Contact pin for the plugs of a stage that works in vacuum near 2 K and in strong magnetic fields. Each stage has five, so 1,500 are needed a year.

Measured along the pin from the floor of the plug's well:
- forward, a plain 0.8 mm hole, 3.5 mm long, to the plug's front face. Beyond it, the socket takes a 0.76 mm round pin, 3 mm deep;
- backward, a well 1.5 mm wide and 2.5 mm deep, which is filled with epoxy after soldering. The epoxy should stand 1 mm above the joint.

An AWG36 lead is soldered to the back end. The pin is bonded into the plug, must not be pushed forward out of it, and is plugged in by hand many times.

Repeated plugging calls for a hard, springy metal that conducts and is not magnetic: beryllium copper, turned from bar and gilded without nickel.

The front is one plain diameter, 0.76 mm, for 3.5 + 3 = 6.5 mm. That suits the socket and leaves 0.04 mm in the hole for glue. A 0.15 mm chamfer leads the tip in.

The back is a cup, 1.0 mm in diameter and 1.5 mm long. It is wider than the hole, so its shoulder seats on the well's floor. That sets how far the pin projects and stops it from being drawn forward. The cup also leaves 1 mm of the well for epoxy above it.

A bore of 0.4 mm, 1 mm deep, takes the lead with room for solder, and leaves a 0.3 mm wall. The pin is turned tip outward in one pass, then reversed for the bore.

The part in CadQuery (millimetres):

```python
"""Pin. z = 0 is the shoulder of the solder cup."""

import cadquery as cq

GLUE = 0.04
PLUG_L = 6
PLUG_HOLE = 0.8
PIN_D, PIN_L, PIN_CHAMFER = PLUG_HOLE - GLUE, 3, 0.15
CUP_D, CUP_L, CUP_BORE, CUP_DEPTH = 1, 1.5, 0.4, 1
WELL_DEPTH = 2.5

pin = (
    cq.Workplane("XY")
    .circle(PIN_D / 2)
    .extrude(PLUG_L - WELL_DEPTH + PIN_L)
    .faces(">Z")
    .edges()
    .chamfer(PIN_CHAMFER)
    .faces("<Z")
    .workplane()
    .circle(CUP_D / 2)
    .extrude(CUP_L)
    .faces("<Z")
    .workplane()
    .hole(CUP_BORE, CUP_DEPTH)
)

result = pin
```
